A spraying drone's hose pump has rollers turning in an open-fronted plastic housing. The front must be closed, and opened again whenever the pump tube is changed.

Measured from the pump's shaft:

- The housing's rim is flat. It is a half circle of 51 mm radius on one side, and runs back 65 mm on the other, where it is 56 mm to each side.
- Four bosses in the rim have pilot holes for 3.5 mm tapping screws, at (39.5, ±39.5) and (-40, ±57.5).
- The shaft's end screw turns 1 mm below the rim's plane, so nothing may reach inward.
- The tube presses outward on the housing's wall, not on the cover.
- It must keep fingers, stalks and grit out, and not bow in against the screw.
- Corrosive spray and washing down.

3,000 a year are needed.

Nothing may reach inward and the rim is flat, so the cover can be a plain plate. At 3,000 a year a laser-cut blank needs no tool of its own. I choose 5052-H32 aluminium, which stands up well to wet and chemicals, tumbled to take off the burrs and then painted.

It carries no load from the tube, so stiffness decides the thickness. With only 1 mm to the turning screw and up to 115 mm between fixings, 2.5 mm sheet keeps it flat when someone leans on it.

The outline follows the housing: 52 mm out in front, 66 mm back, and 63 mm to each side at the rear, so it covers the rim and all four bosses. The corners are rounded for the hands that change the tube. Four 3.9 mm holes clear the tapping screws; removing those opens the whole pump at once.

The part in FreeCAD (millimetres):

```python
"""Pump cover."""

import math

import FreeCAD as App
import Part
from FreeCAD import Vector

TAPPING_CLEAR = 3.9
BRACKET_T = 2.5
PUMP_BACK = -62
PUMP_SCREWS = [(39.5, 39.5), (39.5, -39.5), (-40, 57.5), (-40, -57.5)]


def outline(points):
    """A polygon with rounded corners; a third number is that corner's own radius."""
    corners = []
    for i, (x, y, radius) in enumerate(points):
        corner = Vector(x, y, 0)
        before = (Vector(*points[i - 1][:2], 0) - corner).normalize()
        after = (Vector(*points[(i + 1) % len(points)][:2], 0) - corner).normalize()
        half = before.getAngle(after) / 2
        setback = radius / math.tan(half)
        middle = (before + after).normalize() * (radius / math.sin(half) - radius)
        corners.append((corner + before * setback, corner + middle, corner + after * setback))
    edges = []
    for i, (start, middle, end) in enumerate(corners):
        edges.append(Part.LineSegment(corners[i - 1][2], start).toShape())
        edges.append(Part.Arc(start, middle, end).toShape())
    return Part.Face(Part.Wire(edges))


def mirrored(points):
    """Half an outline, and its image in the x axis."""
    return [*points, *[(p[0], -p[1], *p[2:]) for p in reversed(points) if p[1]]]


cover = outline(mirrored([(52, 46, 12), (10, 53, 20), (-32, 63, 8), (PUMP_BACK - 4, 63, 8)])).extrude(Vector(0, 0, BRACKET_T))
cover = cover.cut([Part.makeCylinder(TAPPING_CLEAR / 2, BRACKET_T, Vector(x, y, 0)) for x, y in PUMP_SCREWS])

result = cover
Part.show(result)
```
